Four posts hold two linear modules above the base of a gantry robot. One design must fit all four places; 480 a year. Datum: the base's underside (z) and the post's middle line.

- Base wall, on the post's inner side: T-slot for M6 nuts at z 27; M6 clearance holes at ±35, z 80; 4 mm dowels at ±45.5, z 80.
- The module's support plate rests at z 336: M6 at ±35, 23 mm out from the wall; 4 mm dowel at 31, 15 mm out.
- Leads leave the wall through a 40 x 36 mm window at z 64 and must emerge outside near z 300.
- A screen arm may be fitted outside: M6 at ±35, z 179.4 and 228.6, with up to 0.8 kN on each.
- Earth point M4 outside: −35, z 262.
- Sideways force at the top, square to the wall: 60 N, with under 0.1 mm of give.

The post has to be stiff, hide the leads and take screws on three faces. A hollow 6063-T6 extrusion does all three and needs only sawing and milling.

It measures 100 x 30 mm. The 100 mm leaves room outside the ±45.5 mm dowels. A 52 x 24 mm bore carries the leads between two 40 x 36 mm windows, at z 64 inside and z 299 outside.

Square to the wall, the section's second moment is about 140,000 mm⁴. Over the 256 mm above the upper bolts, 60 N bends it by 60 x 256³ / (3 x 70,000 x 140,000) = 0.03 mm.

Beside the bore the metal stays solid enough for M6 threads 15 mm deep, both in the top and for the arm. The four base bolts sit in counterbores, so their heads lie below the outer face. Every post has the arm's threads, so any of them can carry it.

CAD program (FreeCAD, mm):

```python
"""Column. The slotted inner face lies at x = 0."""

import FreeCAD as App
import Part
from FreeCAD import Vector

UP = Vector(0, 0, 1)
LEFT = Vector(-1, 0, 0)
RIGHT = Vector(1, 0, 0)


def pm(half, middle=0):
    return (middle - half, middle + half)


def grid(first, second):
    return [(a, b) for a in first for b in second]


PITCH = {3: 0.5, 4: 0.7, 5: 0.8, 6: 1, 8: 1.25, 16: 2}
CLEAR = {3: 3.4, 4: 4.5, 5: 5.5, 6: 6.6, 8: 9}
COUNTERBORE = {3: 6.5, 4: 8, 5: 10, 6: 11, 8: 15}
SLIP = {d: round(d + 0.02, 2) for d in (3, 4, 6)}  # reamed for ISO 2338 m6 dowels
CART_TOP = 660
FOOT_H = 16
BASE_Z = CART_TOP + FOOT_H
WALL_SLOT_Z = 27
WALL_BOLT_Z = 80
WINDOW_Z = 64
WINDOW_H = 36
WINDOW_W = 40
COLUMN_W = 100
COLUMN_T = 30
COLUMN_L = 336
COLUMN_SLOT = 35
COLUMN_BOLTS = grid(pm(COLUMN_SLOT), (WALL_SLOT_Z, WALL_BOLT_Z))
COLUMN_TOP_HOLES = grid((23,), pm(COLUMN_SLOT))
COLUMN_DOWELS, CAP_DOWEL, COLUMN_EARTH = grid(pm(45.5), (WALL_BOLT_Z,)), (COLUMN_T / 2, 31), (-COLUMN_SLOT, 262)
COLUMN_EXIT_Z = 299
INNER_T = 28
LINK_Z = 880
LINK_WASHER = 1.6
SHOULDER_H = 18
SHOULDERS_Z = pm(INNER_T / 2 + LINK_WASHER + SHOULDER_H / 2, LINK_Z)  # two brackets make a fork


def on(way, level, points):
    """Places on the face that looks along way at that level; points give the two other coordinates."""
    k = [abs(v) for v in way].index(1)
    return [(Vector(*p[:k], level, *p[k:]), way) for p in points]


def block(xs, ys, zs, radius=0, way=UP):
    """A box between those limits, with its edges along way rounded."""
    box = Part.makeBox(xs[1] - xs[0], ys[1] - ys[0], zs[1] - zs[0], Vector(xs[0], ys[0], zs[0]))
    if radius:
        edges = [e for e in box.Edges if abs(e.tangentAt(e.FirstParameter).dot(way)) > 0.9]
        box = box.makeFillet(radius, edges)
    return box


def drill(shape, spots, d, depth):
    return shape.cut([Part.makeCylinder(d / 2, depth, point, way * -1) for point, way in spots])


def tap(shape, spots, size, depth):
    """A blind thread, drilled three pitches deeper."""
    shape = drill(shape, spots, size, depth)
    return drill(shape, spots, size - PITCH[size], depth + 3 * PITCH[size])


def counterbore(shape, spots, size, through):
    shape = drill(shape, spots, CLEAR[size], through)
    return drill(shape, spots, COUNTERBORE[size], size + 0.5)


length = (0, COLUMN_L)
post = block((0, COLUMN_T), pm(COLUMN_W / 2), length, 1.5)
post = post.cut(block((3, COLUMN_T - 3), pm(26), length, 2))
for side in (-1, 1):
    post = post.cut(block((0, 2), pm(3.5, side * COLUMN_SLOT), length))
    post = post.cut(block((2, 7), pm(6, side * COLUMN_SLOT), length, 0.5))
    post = post.cut(block((9.5, COLUMN_T - 3), pm(2.5, side * 44.5), length, 1))

post = counterbore(post, on(RIGHT, COLUMN_T, COLUMN_BOLTS), 6, COLUMN_T)
post = tap(post, on(UP, COLUMN_L, COLUMN_TOP_HOLES), 6, 15)
post = drill(post, on(LEFT, 0, COLUMN_DOWELS), SLIP[4], 7.5)
post = drill(post, on(UP, COLUMN_L, [CAP_DOWEL]), SLIP[4], 9)
post = tap(post, on(RIGHT, COLUMN_T, [COLUMN_EARTH]), 4, 8)
post = tap(post, on(RIGHT, COLUMN_T, grid(pm(COLUMN_SLOT), [z - BASE_Z for z in SHOULDERS_Z])), 6, 15)  # takes the screen's arm on any column
for x, z in ((0, WINDOW_Z), (COLUMN_T - 3, COLUMN_EXIT_Z)):  # the cables climb inside
    post = post.cut(block((x, x + 3), pm(WINDOW_W / 2), pm(WINDOW_H / 2, z), 6, RIGHT))

result = post.removeSplitter()
Part.show(result)
```
